This is the lever of a truck brake's slack adjuster. A push rod swings its end, and a worm and gear inside turn the camshaft. Datum: axis of the 38 mm camshaft at mid-gear; x along the worm, y toward it.

- Hub faces at z = 24 and −26.
- Gear 59.9 × 32 mm, inserted from −z, then a 62 mm cover with its DIN 472 ring.
- Worm 27.9 mm, axis at y = 38, entering from −x. It pushes 77 kN toward +x on a washer 15 × 28 × 2.75 mm at x = 18. A DIN 472 ring 28 × 1.2 mm keeps it in at x = −32, with a lip seal 12 × 28 × 5 mm outside the ring.
- Ratchet sleeve 21.7 mm on the same axis, from x = 26.5 outward; boot seat 30 mm, x = 80 to 86.
- Pawl at x = 43 sliding along z, in a 13 × 10 mm egg-shaped pocket under an M16 × 1 cap.
- Bushing 16.05 × 13 mm, 152.4 mm from the camshaft, 3 degrees away from the worm; 13.3 kN across the arm.
- Return spring, hooked into a 9.5 mm hole in the arm, 100 mm from the camshaft toward the bushing.
- Salt, mud; greased through an M6 nipple.
- 50,000 a year.

Two loads settle the material: 13.3 kN bends the arm and 77 kN presses on the washer's shoulder. Pearlitic ductile iron, sand cast, yields at 420 MPa without heat treatment.

The arm is 13 mm thick and 44 mm deep beside the barrel, 78 mm from the bushing, so it bends with 13,300 × 78/4,195 = 247 MPa. The shoulder between the 28 and 15 mm bores has 439 mm² and bears 175 MPa.

The near wall is part of the casting, with a 42 mm opening for the camshaft, so only the far side needs a cover. Worm, washer, sleeve and boot share one stepped axis, bored from both ends. The worm's bore is only 0.1 mm wider than its crests and backs them against the gear.

The casting is parted in the arm's middle plane, with 2 degrees of draft and one core for the gear's room. A slanted 4 mm hole leads grease from there to the sleeve. Paint keeps off rust; the bores are masked.

The part in CadQuery (millimetres):

```python
"""Housing."""

from math import acos, asin, atan2, cos, degrees, hypot, radians, sin, tan
import cadquery as cq

CENTRES = 38  # camshaft to worm
HEAD_R, HEAD_DROP, HEAD_HALF, HEAD_LEAN, CROWN_R, DRAFT = 42.5, 4.5, 21.5, 3.3, 18.3, 2
ARM, ARM_SET, ARM_HALF, EYE_R = 152.4, 3, 6.5, 16  # the arm leans ARM_SET degrees away from the worm
NOTCH, HEEL, BELLY = (74.5, 12.5), (8, -45.5), 2.5  # the arm's outline; its hollow lower edge meets the eye rising BELLY degrees
SPRING_HOLE_D, SPRING_HOLE_AT = 9.5, 100
BARREL_R, COLLAR_R, COLLAR_X, BARREL_END = 17.3, 18.6, 81, 86
RING_R, RING_Z, OPENING_D, OPENING_CHAMFER = 30, 24, 42, 0.7
BACK_R, BACK_Z = 37, RING_Z - 50  # the hub is 50 thick
PAWL_X, BOSS_R, BOSS_Z = 43, 13.2, 26
JOURNAL_D = 60
COVER_D = 62
COVER_GROOVE_D, COVER_GROOVE_Z, COVER_GROOVE_W = 65, BACK_Z + 6.65, 2.15  # for DIN 472 62 x 2, with its 4.5 of edge
WORM_BORE, THRUST_X, THRUST_T, NECK_BORE, MOUTH_X = 28, 18, 2.75, 15, -38.5  # for an LS 1528 bearing washer
PASSAGE_D, PASSAGE_TURN, PASSAGE_RISE, PASSAGE_Z, PASSAGE_L = 4, 40, 32, -7, 20  # grease passes from the gear's room to the sleeve
SPOT_D, SPOT_DEPTH = 6, 2.5  # the passage's spot face, open to the gear's throat
WORM_GROOVE_D, WORM_GROOVE_X, WORM_GROOVE_W = 29.4, -32, 1.3  # for DIN 472 28 x 1.2
SLEEVE_BORE, FLOOR_X, BOOT_SEAT_D, BOOT_SEAT_DEPTH = 22, 26.5, 30, 6
POCKET_L, POCKET_R, POCKET_TIP_R, POCKET_Z = 13, 5, 3.3, 17.5  # egg-shaped, so that the pawl enters one way only
CAP_THREAD, CAP_PITCH, CAP_THREAD_Z = 16, 1, 19.1
NIPPLE_THREAD, NIPPLE_X, NIPPLE_SEAT_D, NIPPLE_DEPTH = 6, -41, 12, 8
BUSH_D = 16
LEAD_IN = 0.5
FUNNEL = 30
GEAR_HALF = 16
GEAR_PLAY = 0.15
GEAR_END = GEAR_HALF + GEAR_PLAY
SHOULDER_X = THRUST_X + THRUST_T
SEAL_X = WORM_GROOVE_X - WORM_GROOVE_W


def polar(centre, r, angle):
    """The point at a distance and an angle from the centre."""
    return centre[0] + r * cos(radians(angle)), centre[1] + r * sin(radians(angle))


EYE = polar((0, 0), ARM, -ARM_SET)
SPRING_HOLE = polar((0, 0), SPRING_HOLE_AT, -ARM_SET)


def turned(*points, axis="Z"):
    """The solid of revolution of an outline of (diameter, place along the axis)."""
    if axis == "Z":
        outline = cq.Workplane("XZ").polyline([(d / 2, at) for d, at in points]).close()
        return outline.revolve(360, (0, 0, 0), (0, 1, 0))
    outline = cq.Workplane("XY").polyline([(at, d / 2) for d, at in points]).close()
    return outline.revolve(360, (0, 0, 0), (1, 0, 0))


def touch(centre, r, point, side):
    """The angle at which a line from the point touches the circle."""
    x, y = point[0] - centre[0], point[1] - centre[1]
    return degrees(atan2(y, x) + side * acos(r / hypot(x, y)))


def blend(body, solid, radius):
    """Adds a solid, with a fillet where it meets what is there."""
    before = cq.Compound.makeCompound(body.edges().vals() + solid.edges().vals())

    def is_new(edge):
        return cq.Vertex.makeVertex(*edge.positionAt(0.5).toTuple()).distance(before) > 1e-3

    return body.union(solid).edges().filter(is_new).fillet(radius)


def housing_head():
    lean = degrees(asin(CROWN_R / hypot(CENTRES, HEAD_HALF)) - atan2(HEAD_HALF, CENTRES))
    chin = polar((0, -HEAD_DROP), HEAD_R, 180 - HEAD_LEAN)
    head = (
        cq.Workplane("XY")
        .moveTo(*chin)
        .threePointArc((0, -HEAD_DROP - HEAD_R), (HEAD_R, -HEAD_DROP))
        .lineTo(HEAD_R, 60)
        .lineTo(*polar(chin, 65, 90 - HEAD_LEAN))
        .close()
        .extrude(25, taper=DRAFT)
        .mirror("XY", union=True)
    )
    crown = (CENTRES, 0)
    bend = 100 * tan(radians(-lean / 2))  # from the corner to the ends of its radius of 100
    section = (  # the cheeks lean in toward the crown
        cq.Workplane("YZ", origin=(-50, 0, 0))
        .moveTo(-50, -HEAD_HALF)
        .lineTo(-50, HEAD_HALF)
        .lineTo(-bend, HEAD_HALF)
        .tangentArcPoint(polar((0, HEAD_HALF), bend, lean), relative=False)
        .lineTo(*polar(crown, CROWN_R, 90 + lean))
        .threePointArc((CENTRES + CROWN_R, 0), polar(crown, CROWN_R, -90 - lean))
        .lineTo(*polar((0, -HEAD_HALF), bend, -lean))
        .tangentArcPoint((-bend, -HEAD_HALF), relative=False)
        .close()
        .extrude(100)
    )
    return (
        head.intersect(section)
        .edges("not |X")
        .filter(lambda e: abs(e.positionAt(0.5).z) > 12)
        .fillet(2.5)
    )


def housing_arm():
    top = touch(EYE, EYE_R, NOTCH, -1)
    bend = 3 / tan(radians(180 - top) / 2)  # from the notch's corner to the ends of its radius of 3

    def is_rim(edge):
        middle = edge.positionAt(0.5)
        return abs(middle.z) > ARM_HALF - 0.1 and middle.x > 20 and middle.y < 30

    return (
        cq.Workplane("XY")
        .moveTo(*polar(EYE, EYE_R, top))
        .threePointArc(polar(EYE, EYE_R, 0), polar(EYE, EYE_R, BELLY - 90))
        .tangentArcPoint(HEEL, relative=False)
        .lineTo(0, -30)
        .lineTo(0, CENTRES)
        .lineTo(NOTCH[0], CENTRES)
        .lineTo(NOTCH[0], NOTCH[1] + bend)
        .tangentArcPoint(polar(NOTCH, bend, top - 90), relative=False)
        .close()
        .extrude(ARM_HALF, taper=DRAFT)
        .mirror("XY", union=True)
        .edges()
        .filter(is_rim)
        .fillet(2)
    )


def housing_casting(stock=0):
    """The solid casting, with stock on the faces that are milled."""
    barrel = turned(
        (0, 10), (2 * BARREL_R, 10), (2 * BARREL_R, COLLAR_X - 2.5), (2 * COLLAR_R, COLLAR_X),
        (2 * COLLAR_R, BARREL_END + stock), (0, BARREL_END + 1.5 * stock), axis="X").translate((0, CENTRES, 0))
    casting = blend(housing_arm(), barrel, 5)
    casting = blend(casting, housing_head(), 4)
    for x, y, r, z, radius in (PAWL_X, CENTRES, BOSS_R, BOSS_Z, 3), (0, 0, RING_R, RING_Z, 2), (0, 0, BACK_R, BACK_Z, 1.5):
        high = abs(z) + stock
        cone = cq.Solid.makeCone(r, r - high * tan(radians(DRAFT)), high, cq.Vector(x, y, 0), cq.Vector(0, 0, z))
        casting = blend(casting, cq.Workplane(obj=cone), radius)
    return casting


def pawl_pocket(depth):
    """The pawl's pocket; its wide end takes the sleeve's push."""
    lean = degrees(asin((POCKET_R - POCKET_TIP_R) / (POCKET_L - POCKET_R - POCKET_TIP_R)))
    wide, narrow = (POCKET_R - POCKET_L / 2, 0), (POCKET_L / 2 - POCKET_TIP_R, 0)
    return (
        cq.Workplane("XY", origin=(PAWL_X, CENTRES, POCKET_Z))
        .moveTo(*polar(wide, POCKET_R, 90 - lean))
        .threePointArc((-POCKET_L / 2, 0), polar(wide, POCKET_R, lean - 90))
        .lineTo(*polar(narrow, POCKET_TIP_R, lean - 90))
        .threePointArc((POCKET_L / 2, 0), polar(narrow, POCKET_TIP_R, 90 - lean))
        .close()
        .extrude(-depth)
    )


PASSAGE = (
    cq.Location((0, 0, 0), (0, 0, 1), PASSAGE_TURN)
    * cq.Location((JOURNAL_D / 2, 0, PASSAGE_Z))
    * cq.Location((0, 0, 0), (0, 1, 0), 90 - PASSAGE_RISE)  # steep enough for the chuck to enter the far opening
)

seat_x, outside, flare = BARREL_END - BOOT_SEAT_DEPTH, -HEAD_R - 1, 2 * tan(radians(FUNNEL))
housing = housing_casting()

# The gear's room, open to the far side; the bushing's seat; the hole for a return spring
housing = housing.cut(turned(
    (0, BACK_Z), (COVER_D + 2 * LEAD_IN, BACK_Z), (COVER_D, BACK_Z + LEAD_IN), (COVER_D, -GEAR_END),
    (JOURNAL_D, -GEAR_END), (JOURNAL_D, GEAR_END), (OPENING_D, GEAR_END),
    (OPENING_D, RING_Z - OPENING_CHAMFER), (OPENING_D + 2 * OPENING_CHAMFER, RING_Z), (0, RING_Z)))
housing = housing.cut(
    cq.Workplane("XY", origin=(0, 0, COVER_GROOVE_Z)).circle(COVER_GROOVE_D / 2).extrude(-COVER_GROOVE_W))
bush_seat = cq.Workplane(cq.Plane(origin=(*EYE, -ARM_HALF), xDir=(1, 0, 0), normal=(0, 0, -1)))
housing = housing.copyWorkplane(bush_seat).cskHole(BUSH_D, BUSH_D + 2 * LEAD_IN, 90)
housing = housing.copyWorkplane(cq.Workplane("XY", origin=(*SPRING_HOLE, ARM_HALF))).hole(SPRING_HOLE_D)

# The stepped bore for seal, ring, worm, washer, sleeve and boot, and the grease's way to the sleeve
housing = housing.cut(turned(
    (0, outside), (WORM_BORE + flare * (MOUTH_X - outside), outside), (WORM_BORE, MOUTH_X), (WORM_BORE, SEAL_X),
    (WORM_GROOVE_D, SEAL_X), (WORM_GROOVE_D, WORM_GROOVE_X), (WORM_BORE, WORM_GROOVE_X),
    (WORM_BORE, SHOULDER_X), (NECK_BORE, SHOULDER_X), (NECK_BORE, FLOOR_X), (SLEEVE_BORE, FLOOR_X), (SLEEVE_BORE, seat_x),
    (BOOT_SEAT_D, seat_x), (BOOT_SEAT_D, BARREL_END - 1), (BOOT_SEAT_D + flare, BARREL_END), (0, BARREL_END),
    axis="X").translate((0, CENTRES, 0)))
passage = cq.Workplane(cq.Plane(PASSAGE))
housing = housing.cut(passage.workplane(offset=-SPOT_D).circle(SPOT_D / 2).extrude(SPOT_D + SPOT_DEPTH))
housing = housing.cut(passage.circle(PASSAGE_D / 2).extrude(PASSAGE_L))

# The cap's thread, and the pocket that keeps the pawl from turning
boss_top = cq.Workplane("XY", origin=(PAWL_X, CENTRES, BOSS_Z))
housing = housing.cut(boss_top.circle(CAP_THREAD / 2).extrude(CAP_THREAD_Z - BOSS_Z))
housing = housing.cut(boss_top.circle((CAP_THREAD - CAP_PITCH) / 2).extrude(POCKET_Z - BOSS_Z))
housing = housing.cut(pawl_pocket(POCKET_Z - SLEEVE_BORE / 2 + 2))
pocket_rim = cq.selectors.BoxSelector(
    (PAWL_X - POCKET_L / 2 - LEAD_IN, CENTRES - POCKET_R - LEAD_IN, POCKET_Z - LEAD_IN),
    (PAWL_X + POCKET_L / 2 + LEAD_IN, CENTRES + POCKET_R + LEAD_IN, POCKET_Z + LEAD_IN),
    boundingbox=True)
housing = housing.edges(pocket_rim).chamfer(LEAD_IN)

# The grease nipple's seat, thread and passage
housing = housing.cut(turned(
    (0, outside), (NIPPLE_SEAT_D, outside), (NIPPLE_SEAT_D, NIPPLE_X), (NIPPLE_THREAD, NIPPLE_X),
    (NIPPLE_THREAD, NIPPLE_X + NIPPLE_DEPTH), (NIPPLE_THREAD - 1, NIPPLE_X + NIPPLE_DEPTH), (NIPPLE_THREAD - 1, -25), (0, -25),
    axis="X").translate((0, -HEAD_DROP, 0)))

result = housing
```
